Inside a small camera gimbal this part hangs from the pan motor and carries the tilt motor. Take the pan motor's lower face, on its vertical axis, as zero: that face has a 9 mm pilot 1.9 mm long and two M3 threads 19 mm apart. The tilt motor, with the same face pattern, sits against a plane 42 mm out, on a level axis 46 mm down, and points inward. Pan must end at ±160° against a fixed rib that starts at 47.5 mm radius and hangs to -3 mm, inside a 53 mm radius bore. At mid-pan the rib is centred on the tilt motor's side, and its ends stand 3 mm inside the radial lines 20° to either side. Tilt ends on an M3 screw that this part holds 23 mm above the tilt axis. A 2 mm lead comes out of the pan axis and passes to the tilt motor's far side. The motors give 0.12 N m at most; 24 a year.

Two motor faces at right angles make an angle bracket, so this is a laser-cut strip with one bend. 5052-H32 takes an inside radius equal to its thickness without cracking, which 6061-T6 would not reliably do.

The sheet is 1.9 mm thick, the length of the motors' pilots, so these centre in 9.3 mm holes and end flush. The strip is 28 mm wide. Its hanging leg turns within 46.1 mm radius and so passes inside the rib.

A finger 6 mm wide reaches out to 51 mm on the side away from the leg. It overlaps the rib by 3.5 mm and clears the bore by 2 mm. At peak torque it meets the rib with only about 2.5 N.

The leg has a clearance hole for the tilt stop's screw. A 4 mm slot through the bend, down to -12 mm, lets the lead cross at the leg's middle. Outside the leg the lead bends down beyond the rib's 47.5 mm radius, so it must lie in the slot's lower end: there it passes 7 mm under the rib, but higher up it would catch it. The slot is open up through the web and does not hold the lead down, so a dab of neutral-cure silicone must fix it there.

The part in FreeCAD (millimetres):

```python
"""Yoke."""

import FreeCAD as App
import Part
from FreeCAD import Vector
from math import sqrt

CLEAR = {2.5: 2.9, 3: 3.4, 4: 4.5, 5: 5.5, 6: 6.6}
PAN_Z = -119
GIMBAL_H = 16
GIMBAL_PITCH = 19
PILOT_HOLE = 9.3
YOKE_T, YOKE_W, YOKE_X, TILT_Z = 1.9, 28, 42, -181
FINGER_R = 51
FINGER_W = 6
TILT_STOP_R = 23
TILT_STOP_D = 3


def hole(d, depth, pos, down):
    """The drill for a hole from pos along down."""
    return Part.makeCylinder(d / 2, depth, pos, down)


def angle_piece(web, reach, drop):
    """A bent strip: its web lies under z = 0 from x = -web, and its leg hangs with the inner face at x = reach."""
    outer = reach + YOKE_T

    def point(x, z):
        return Vector(x, -YOKE_W / 2, z)

    def bend(r):
        """A quarter arc about the centre of the bend."""
        x, z = reach - YOKE_T, -2 * YOKE_T
        return Part.Arc(point(x, z + r), point(x + r / sqrt(2), z + r / sqrt(2)), point(x + r, z)).toShape()

    inside = bend(YOKE_T)
    outside = bend(2 * YOKE_T)
    leg = Part.makePolygon([
        point(reach, -2 * YOKE_T), point(reach, -drop), point(outer, -drop), point(outer, -2 * YOKE_T),
    ])
    top = Part.makePolygon([
        point(reach - YOKE_T, 0), point(-web, 0), point(-web, -YOKE_T), point(reach - YOKE_T, -YOKE_T),
    ])
    side = Part.Wire([inside] + leg.Edges + [outside] + top.Edges)
    return Part.Face(side).extrude(Vector(0, YOKE_W, 0))


def motor_holes(pos, down):
    """The pilot's hole and the two screw holes of a gimbal motor."""
    holes = [hole(PILOT_HOLE, YOKE_T, pos, down)]
    for y in (-GIMBAL_PITCH / 2, GIMBAL_PITCH / 2):
        holes.append(hole(CLEAR[3], YOKE_T, pos + Vector(0, y, 0), down))
    return holes


YOKE_DROP = PAN_Z - GIMBAL_H - TILT_Z
YOKE_SLOT = (4, 12)  # lets the lead through the bend

yoke = angle_piece(YOKE_W / 2, YOKE_X, YOKE_DROP + YOKE_W / 2)
finger = Part.makeBox(FINGER_R, FINGER_W, YOKE_T, Vector(-FINGER_R, -FINGER_W / 2, -YOKE_T))
yoke = yoke.fuse(finger).removeSplitter()

outer = YOKE_X + YOKE_T
cuts = motor_holes(Vector(0, 0, 0), Vector(0, 0, -1))
cuts += motor_holes(Vector(outer, 0, -YOKE_DROP), Vector(-1, 0, 0))
cuts.append(hole(CLEAR[TILT_STOP_D], YOKE_T, Vector(outer, 0, TILT_STOP_R - YOKE_DROP), Vector(-1, 0, 0)))
cuts.append(Part.makeBox(
    2 * YOKE_SLOT[1], YOKE_SLOT[0], 2 * YOKE_SLOT[1],
    Vector(outer - YOKE_SLOT[1], -YOKE_SLOT[0] / 2, -YOKE_SLOT[1]),
))

result = yoke.cut(cuts)
Part.show(result)
```
